Nine shaft ends on a therapy chair need the same retainer, each fixed by one M8 button-head screw, 14 mm across the head, into the shaft. Two shafts are 20 mm in diameter and carry foam rolls of 118 mm; two are the ends of a 25 mm axle with 100 mm rolls. Two are 25 mm sliding rods that must not leave their bushes. The last three are 25 mm pivot studs, where it holds down a disc spring with a 25.4 mm bore and 50 mm outside diameter, pressing with 1,550 N near its bore. Most are in view and wiped clean. That makes 540 a year.

One disc can serve all nine places if it suits the hardest, the spring. It must overlap a 25.4 mm bore and stay flat under 1,550 N.

I make it 40 mm in diameter and 4 mm thick, with a 9 mm hole for the screw. It overlaps the spring's bore by 7 mm all round, covers the foam next to each shaft, and cannot pass a 25 mm bush.

The spring pushes at a radius of about 12.7 mm, and the screw head holds at 7 mm. That is 1,550 × 5.7 = 8.8 N m spread round a 44 mm circle, which bends 4 mm of plate to about 75 MPa.

The discs are laser-cut from 304 and tumbled. This rounds the edges that hands can touch, and bare stainless steel needs no paint under the screw.

CAD program (CadQuery, mm):

```python
"""End cap."""

import cadquery as cq

CLEAR = {3: 3.4, 4: 4.5, 5: 5.5, 6: 6.6, 8: 9, 10: 11, 12: 13.5}
END_CAP = (40, 4)

result = (
    cq.Workplane("XY")
    .circle(END_CAP[0] / 2)
    .circle(CLEAR[8] / 2)
    .extrude(END_CAP[1])
)
```
